A light strip on the front of an event machine's steel pedestal needs a window that hides the single LEDs and closes the opening.

- The panel is 2 mm sheet with an upright slot, 8.8 mm wide and 175.8 mm long, with round ends.
- The window's face should lie level with the panel's outer face.
- Two M3 studs stand on the panel's inner face, 96 mm above and below the slot's centre. Each has a welded foot 4.5 mm across and 0.8 mm high.
- Spacers 7 mm across slide over the studs and press the window against the panel. The LED board sits on them, 12 mm behind the window.
- A handle's cup begins 103.5 mm above the slot's centre.
- Indoor use; guests may press on it.
- 150 a year.

The window must scatter light, fill the slot and be held from behind. I mill it from opal acrylic sheet: at 150 a year a moulding tool would not pay back.

It has two levels. A bar 8 × 175 mm stands 2 mm high, so it ends flush with the outside of the panel and has 0.4 mm of play all round. Behind it, a back plate 22 × 204 mm and 3 mm thick overlaps the slot, so a push from outside goes into the studs and spacers and no light leaks round the edge.

The two holes are 5 mm, not 3, because they must pass the 4.5 mm feet of the studs; otherwise the plate would not lie flat. That still leaves a 1 mm wide ring under each 7 mm spacer. The plate ends 102 mm from the centre, 1.5 mm short of the handle's cup.

CAD program (CadQuery, mm):

```python
"""Diffuser."""

import cadquery as cq

SHELL_T = 2
LIGHT = (8, 175)
LIGHT_BACK = (22, 204, 3)
LIGHT_STUDS = 192
LIGHT_HOLES = [(0, s * LIGHT_STUDS / 2) for s in (-1, 1)]

diffuser = (
    cq.Workplane("XY", origin=(0, 0, SHELL_T))
    .rect(*LIGHT_BACK[:2])
    .extrude(LIGHT_BACK[2])
    .edges("|Z")
    .fillet(3)
    .faces(">Z")
    .workplane()
    .pushPoints(LIGHT_HOLES)
    .hole(2 * 2.5)
)
diffuser = diffuser.union(
    cq.Workplane("XY").slot2D(LIGHT[1], LIGHT[0], 90).extrude(SHELL_T)
)

result = diffuser
```
